This wheel sets the rate of a wristwatch. It swings about 270° each way, 2.5 times a second, against a hairspring that calls for 4 to 5 g mm² of inertia, screws included.

Heights count from the staff's shoulder on which the wheel sits:
- Staff: a 1.33 mm seat, 0.3 mm long, for a press fit.
- Room: 13 mm diameter, save on one side, where the casing ring stands 6.44 mm from the axis. Fixed parts come up to 0.1 mm below the shoulder, and the ceiling is at 1.25.
- The hairspring works inside a radius of 2.6 mm, from 0.95 upward.
- Six opposite pairs of brass screws, S0.5 x 0.125, trim poise and rate. They are 0.35 mm long, with heads 0.6 mm wide and 0.45 high.

It must not be magnetic, and must survive a 1 m fall of the watch. 6,000 a year.

Inertia should come from the rim, since weight near the staff only loads the pivots. The screw heads need 0.45 mm on each side, so an 11.4 mm rim measures 12.3 mm over them and leaves 0.35 mm of room all round, or 0.29 mm at the casing ring.

Phosphor bronze is dense, non-magnetic and stiff. A rim 0.4 mm wide and 1 mm high weighs π × (5.7² − 5.3²) × 8.8 mg = 0.12 g. At a mean radius of 5.5 mm that is 3.7 g mm². Arm and screws bring the wheel to a little over 4.

Inside the rim only a 2.6 mm hub and one straight arm remain, 1.3 mm wide and 0.25 mm thick, well below the hairspring. The twelve tapped holes stand in opposite pairs, so the wheel starts close to poise.

It is turned and crossed out on the bar, which keeps rim and 1.3 mm bore true to each other, then parted off, tapped and gilded. The arm's root is its thinnest loaded section, so the fall has to be tested.

The part in CadQuery (millimetres):

```python
"""Balance."""

import cadquery as cq

SLOT_W = 1.2  # twice the radius of the windows' corners
M05 = (0.5, 0.125)
BALANCE_BORE = 1.3
BALANCE_D = 11.4
RIM_W = 0.4
RIM_H = 1
ARM_W = 1.3
ARM_T = 0.25
TIMING_ANGLES = [a + half for half in (0, 180) for a in (15, 28, 54, 93, 125, 156)]


def balance_windows():
    arms = cq.Workplane("XY").rect(BALANCE_D, ARM_W).extrude(ARM_T)
    hub = cq.Workplane("XY").circle(BALANCE_BORE).extrude(ARM_T)
    return (
        cq.Workplane("XY")
        .circle(BALANCE_D / 2 - RIM_W)
        .extrude(ARM_T)
        .cut(arms)
        .edges("|Z")
        .fillet(SLOT_W / 2)
        .cut(hub)
        .edges("|Z")
        .edges(cq.selectors.BoxSelector((-2, -1, -1), (2, 1, 1)))
        .fillet(SLOT_W / 2)
    )


balance = (
    cq.Workplane("XY")
    .circle(BALANCE_D / 2)
    .circle(BALANCE_BORE / 2)
    .extrude(RIM_H)
    .faces(">Z")
    .workplane()
    .circle(BALANCE_D / 2 - RIM_W)
    .cutBlind(ARM_T - RIM_H)
    .cut(balance_windows())
)

cross_hole = (
    cq.Workplane(cq.Plane((BALANCE_D / 2 - 1, 0, RIM_H / 2), (0, 0, -1), (1, 0, 0)))
    .circle(M05[0] / 2)
    .extrude(BALANCE_D / 2 + 1)
)
for angle in TIMING_ANGLES:
    balance = balance.cut(cross_hole.rotate((0, 0, 0), (0, 0, 1), angle))

result = balance
```
